Carries a gearmotor's torque, 1.3 N m either way and up to 2.4 N m when a hand overpowers it, from its shaft to a parallel cross bar 26.5 mm away. The 4 mm shaft stands 11.5 mm out of the motor case's end face; its last 10 mm have a flat, 1.5 mm from the axis, on the side toward the bar. The bar's end is 4.98 mm in diameter, starts 10 mm outside that face and runs 14 mm to a shoulder, passing beside the case, which has a radius of 16 mm. Three M3 screw heads, 5.5 mm in diameter and 3 mm high, stand on the case's end face, 8.5 mm from the shaft's axis. A 2 mm spring pin crosses the bar 9.5 mm from its end, square to the plane of the two axes. The crank must come off the shaft for service. Fifteen a year.

The flat is short, so I use nearly all of it: a broached D bore, 8.5 mm long, that stops on the flat's end and leaves 1.5 mm to the case. At 1.3 N m the loaded half of the flat bears 1300 / (8.5 × 1.32² / 2) = 175 MPa, which 6061-T6 stands and a printed crank wouldn't. At 2.4 N m it is 324 MPa, which may dent the bore a little and is to be tested. An M3 set screw comes in through the tail, opposite the flat, and presses flat on flat. The tail reaches 5.5 mm behind the axis to give it thread.

The web is 9 mm wide and 5 mm thick, and turns 2 mm clear of the screw heads. The hub, 8.6 mm in diameter, reaches down between them with 1.45 mm to spare. At the bar, an 8 mm boss grows to 14 mm, up to the bar's shoulder; it clears the case by 6.5 mm. The spring pin's hole is drilled through it in a jig. Everything else is milled from a block.

CAD program (CadQuery, mm):

```python
"""Motor crank.

The origin is on the shaft's axis, in the crank's outer face, 10 mm outside the case's end face: z toward the case, x toward the bar.
"""

import math
import cadquery as cq

LEAD_IN = 0.3
SPRING_PIN_D = 2
SHAFT_D = 4
SHAFT_L = 14.5
SHAFT_FLAT = 1.5
SHAFT_FLAT_L = 10
CASE_L = 94
CASE_END_T = 3
CASE_END = CASE_L / 2
CRANK_L, CRANK_BOSS_D, CRANK_BOSS_H, CRANK_PIN_Z = 26.5, 8, 14, 9.5
MOTOR_CRANK_Y, MOTOR_CRANK_W, MOTOR_CRANK_T, MOTOR_CRANK_TAIL = -57, 9, 5, 5.5
MOTOR_HUB_D, MOTOR_HUB_L = 8.6, CASE_END_T - CASE_END - SHAFT_L + SHAFT_FLAT_L - MOTOR_CRANK_Y  # it stops on the end of the shaft's flat
MOTOR_BORE_D = SHAFT_D + 0.02
BAR_HOLE_D = 5


def crank_boss():
    """The boss that takes the cross bar."""
    return cq.Workplane("XY", origin=(CRANK_L, 0, 0)).circle(CRANK_BOSS_D / 2).extrude(CRANK_BOSS_H)


def motor_crank_outline():
    behind = MOTOR_CRANK_TAIL - MOTOR_CRANK_W / 2
    return (
        cq.Workplane("XY")
        .center((CRANK_L - behind) / 2, 0)
        .slot2D(CRANK_L + behind + MOTOR_CRANK_W, MOTOR_CRANK_W)
    )


def motor_bore():
    """The shaft's D-shaped bore."""
    r = MOTOR_BORE_D / 2
    half_flat = math.sqrt(r**2 - SHAFT_FLAT**2)
    return (
        cq.Workplane("XY")
        .moveTo(SHAFT_FLAT, -half_flat)
        .lineTo(SHAFT_FLAT, half_flat)
        .threePointArc((-r, 0), (SHAFT_FLAT, -half_flat))
        .close()
        .extrude(MOTOR_HUB_L)
    )


def make_motor_crank():
    hub = cq.Workplane("XY").circle(MOTOR_HUB_D / 2).extrude(MOTOR_HUB_L)
    bar_hole = cq.Workplane("XY", origin=(CRANK_L, 0, 0)).circle(BAR_HOLE_D / 2).extrude(CRANK_BOSS_H)
    cross_hole = (
        cq.Workplane("XZ", origin=(CRANK_L, 0, CRANK_PIN_Z))
        .circle(SPRING_PIN_D / 2)
        .extrude(CRANK_BOSS_D, both=True)
    )
    screw_hole = cq.Workplane("YZ", origin=(0, 0, MOTOR_CRANK_T / 2)).circle(3 / 2).extrude(-MOTOR_CRANK_W)
    return (
        motor_crank_outline()
        .extrude(MOTOR_CRANK_T)
        .union(hub)
        .union(crank_boss())
        .cut(bar_hole)
        .cut(motor_bore())
        .cut(cross_hole)
        .cut(screw_hole)
        .faces("<Z or >Z")
        .edges("%CIRCLE")
        .filter(lambda e: abs(2 * e.radius() - BAR_HOLE_D) < 1e-3)
        .chamfer(LEAD_IN)
    )


result = make_motor_crank()
```
